A warning loudspeaker sits behind the flank panel of a mobile robot. This part covers its opening from outside. Positions are from the speaker's centre.

- Panel: flat, 3 mm thick, with a 46 mm round opening and four 3.4 mm holes on a 42 mm square.
- Speaker: M3 inserts behind those holes, so the same screws hold speaker and cover.
- Vent slots in the panel above: 120 mm long, centred on the speaker, the lowest edge 43 mm up. They must stay free.
- A safety bumper below stands out 14 mm from the panel. The cover must stay well inside that.
- Sound must pass, fingers and pens must not reach the cone.
- 200 a year, in view, about 110 mm above the floor.

Sound needs open area, and fingers and pens need narrow gaps. Seven slots of 34 × 2 mm, 4.3 mm apart, open about 470 mm², 28% of the speaker's hole. The whole group fits inside the 46 mm circle, so no slot ends blind against the panel.

Pens set the width of the slots: a ballpoint's tip is about 2.3 mm thick, and the cone's rim lies right behind the panel, only 6 mm from the cover's face. Slots of 3.2 mm would stop fingers, but let such a tip through with 0.9 mm to spare. For a 2 mm slot it is 0.3 mm too thick.

The plate is 120 × 66 mm with 8 mm corners. Its length matches the vent slots above, so they read as one group, and its top edge stops 10 mm short of them.

I cut it from 3.04 mm 5052 sheet. M3 countersunk heads need 1.7 mm of depth, so they lie flush, and the cover stands out only 3 mm, far behind the bumper. The four holes follow the speaker's 42 mm square, and longer screws clamp cover, panel and speaker in one go. The aluminium stays bare, as it doesn't rust and has no paint to chip.

The model, in CadQuery:

```python
"""Speaker grille."""

import cadquery as cq

T_PANEL = 3.04
CLEAR = {3: 3.4, 4: 4.5, 5: 5.5, 6: 6.6, 8: 9, 10: 11}
SINK = 2.24  # ISO 10642 head diameter over thread diameter
GRILLE_H = 66
GRILLE_L = 120
SPEAKER_PITCH = 42

grille = (
    cq.Workplane("XY")
    .box(GRILLE_L, GRILLE_H, T_PANEL, centered=(True, True, False))
    .edges("|Z")
    .fillet(8)
    .faces(">Z")
    .workplane(origin=(0, 0, T_PANEL))
    .rarray(1, 4.3, 1, 7)
    .slot2D(34, 2)  # narrower than a ballpoint's tip
    .cutThruAll()
    .faces(">Z")
    .workplane(origin=(0, 0, T_PANEL))
    .rect(SPEAKER_PITCH, SPEAKER_PITCH, forConstruction=True)
    .vertices()
    .cskHole(CLEAR[3], SINK * 3, 90)
)

result = grille
```
